At the end of a slim horizontal arm, a sampling probe hangs over open acid vials. This piece joins the two.

Datum: where the probe's vertical axis crosses the arm's axis, mm.
- Arm: a 6 mm carbon rod that ends 15 short of the datum. A blind 2 mm hole enters it horizontally, 4 from its end and 5 deep, for a pin that sets the probe upright. It opens toward +y, where the arm lies toward -x and z is up.
- Probe: passes through a 3.3 bore and is held from above by a 1/4-28 nut.
- Load: 35 N upward on the probe's axis, when the probe lands on a rack. Otherwise 50 g.
- Keep the underside within 5 of the arm's axis, to clear a rinse tower.
- Light, with no metal.
- 300 a year.

PVC stands the acids, can be glued to the rod and machines cleanly. At 300 a year the holder is milled from both sides, and its bores are drilled in a jig, square to each other.

The probe goes through a post 11 x 10 in section that rises 25 above the arm. There is room in it for a core hole 13 deep for the nut's thread, with 1.8 mm of wall at the thinnest. Below the arm it ends at 4.4.

A sleeve 8.4 across reaches 37 toward the arm and grips the rod over 22. At 35 N the moment at the grip's middle is 35 x 26 = 910 N mm, which presses rod on bore with about 2 MPa, little for PVC. The bore is 6.1, which leaves a film for glue, and the pin's hole enters it from one side, in line with the rod's own.

A web 3 thick runs from the sleeve up to 21 on the post, and stiffens the corner for little weight.

CAD program (build123d, mm):

```python
"""Probe holder. Origin where the probe's axis meets the arm's."""

from build123d import *

UNF_CORE = 5.5
PORT_DEPTH = 10
ROD_D = 6
HOLDER_GRIP = 22
GLUE_GAP = 0.1
HOLDER, HOLDER_UP, SLEEVE_D, SLEEVE_L, WEB_T, WEB = (11, 10), 25, 8.4, 37, 3, (32.5, 21)
PROBE_D = 3.3
ARM_PIN = (2, 6)
ARM_PIN_IN = 4
LOW = (Align.CENTER, Align.CENTER, Align.MIN)
HIGH = (Align.CENTER, Align.CENTER, Align.MAX)
CUT = Mode.SUBTRACT
EAST = (1, 0, 0)
WEST = (-1, 0, 0)
NORTH = (0, 1, 0)


def facing(point, way):
    """A place whose z axis points that way."""
    return Plane(point, x_dir=NORTH if way[0] else EAST, z_dir=way).location


with BuildPart() as holder:
    with Locations((0, 0, HOLDER_UP)):
        Box(*HOLDER, HOLDER_UP + SLEEVE_D / 2 + 0.2, align=HIGH)
    with Locations(facing((0, 0, 0), WEST)):
        Cylinder(SLEEVE_D / 2, SLEEVE_L, align=LOW)
    with BuildSketch(Plane.XZ):
        Polygon((-WEB[0], 0), (0, 0), (0, WEB[1]), (-HOLDER[0] / 2, WEB[1]), (-WEB[0], SLEEVE_D / 2 - 0.3), align=None)
    extrude(amount=WEB_T / 2, both=True)
    with Locations(facing((-SLEEVE_L, 0, 0), WEST)):
        Hole((ROD_D + GLUE_GAP) / 2, HOLDER_GRIP)
    with Locations(facing((HOLDER_GRIP - SLEEVE_L - ARM_PIN_IN, 0, 0), NORTH)):
        Cylinder(ARM_PIN[0] / 2, SLEEVE_D, align=LOW, mode=CUT)
    Hole(PROBE_D / 2)
    with Locations((0, 0, HOLDER_UP)):
        Hole(UNF_CORE / 2, PORT_DEPTH + 3)  # core hole, tapped 1/4-28 UNF for the probe's nut

result = holder.part
```
